- Lets a foam seal run against the mouth of a turning robot joint without wearing away.
- Datum: the aluminium housing's mouth face. A recess in it runs from the Ø106 bore out to Ø113 and is 0.9 mm deep.
- Opposite is a foam ring, Ø106.6 to Ø112.6 and 1.5 mm thick when free. Its backing stands 1.1 mm from the mouth face and turns relative to the housing.
- The foam's backing is part of a metal clamp, which inside Ø106.2 steps up to 0.5 mm from the plane of the mouth face. The nearest metal to metal is 1.1 mm, from the backing to the mouth's rim.
- Motion: up to 180°/s, to and fro, over two turns in all.
- Grease is allowed. Temperature is 20 to 50 °C.
- Three per robot, so 18,000 a year.

At 180°/s the seal slides at 3.14 x 0.055 = 0.17 m/s. Foam would tear on bare aluminium, so a PTFE ring lies between them.

It is 1 mm thick in a 0.9 mm recess. The 0.1 mm that stands proud lifts the foam off the metal and leaves it 1.0 mm of room, a third less than its free height. The metal parts keep their 1.1 mm of air.

The ring covers the foam's full width, Ø106.6 to Ø112.6. That leaves 0.2 mm round the outside. From 20 to 50 °C, PTFE grows about 0.18 mm more on this radius than aluminium. That uses up nearly all the gap, so the fit at 50 °C is to be tested.

It has no fastening: it lies in grease, held by the foam, and slips on whichever face is easier. Turned and parted from tube, it is a closed ring without the gap that a strip would have.

CAD program (OpenSCAD, mm):

```openscad
/*
Wear ring. It lies, greased, in a recess of the housing's mouth, where the clamp's seal presses it.

Z = 0 is the face that the foam rubs on, 0.1 outside the mouth face; +Z points into the recess. Both faces are alike.
*/

$fn = 360;

eps = 0.01;

r = 57.5;  // barrel
SIDE_RING_W = 3;
WEAR_T = 1;

clamp_r = r - 1;
side_ring_r = clamp_r - 0.2;

// Flat rings, wear rings, foam seals and washers.
module make_ring(r0, r1, thick) {
    difference() {
        cylinder(r = r1, h = thick);
        translate([0, 0, -eps])
            cylinder(r = r0, h = thick + 2 * eps);
    }
}

make_ring(side_ring_r - SIDE_RING_W, side_ring_r, WEAR_T);
```
